A miniature ball bearing takes the thrust of a servo's screw in both directions. Behind its inner ring is a flange on the screw; this part holds the other side.

From the bearing's front face, going forward:
- Inner ring 1.0 mm bore, 1.6 mm across; outer ring's bore 2.4 mm. The outer ring stands still while the screw turns at 15,600 rpm.
- Screw seat 0.84 mm across, from just inside the bearing to 0.65 mm ahead of it, with a knurl of 0.88 mm over its crests.
- Ahead of that, a second knurl of 0.76 mm over its crests, which this part must pass.
- A fixed plastic rim, 2.5 mm bore, stands 0.3 mm forward. A gear hub 2.4 mm across is pushed up against this part and must stay clear of the rim.

Thrust is 4.6 N. Up to 100 N may be used in fitting, with the flange backed. The screw is stainless, the air damp. Quantity: 50,000 a year.

The bore has to slide over one knurl and grip the next. At 0.8 mm it clears the 0.76 mm crests and bites the 0.88 mm ones by 0.08 mm.

The outside is 1.6 mm, the same as the inner ring, so the ring covers that face and stays 0.4 mm clear of the outer ring all round. A length of 0.65 mm holds the gear hub 0.35 mm ahead of the fixed rim.

I turn it from 303 stainless, which cuts freely and resists damp. Bore and clamping face are cut in one holding, so the face sits square on the bearing. A small countersink at the bearing end starts the ring over the seat, and the outer edges have 0.05 mm chamfers.

CAD program (build123d, mm):

```python
"""Lock ring. z = 0 is its front end, against the gear hub; z runs back to the bearing, which it meets at RING_L."""

from build123d import *

LEAD_IN = 0.1
INNER_RING_D = 1.6
RING_D, RING_L, RING_BORE = INNER_RING_D, 0.65, 0.8
FROM_BASE = (Align.CENTER, Align.CENTER, Align.MIN)

with BuildPart() as ring:
    Cylinder(RING_D / 2, RING_L, align=FROM_BASE)
    chamfer(ring.edges().filter_by(GeomType.CIRCLE), LEAD_IN / 2)
    with Locations((0, 0, RING_L)):
        CounterSinkHole(RING_BORE / 2, RING_BORE / 2 + LEAD_IN / 3, counter_sink_angle=90)

result = ring.part
```
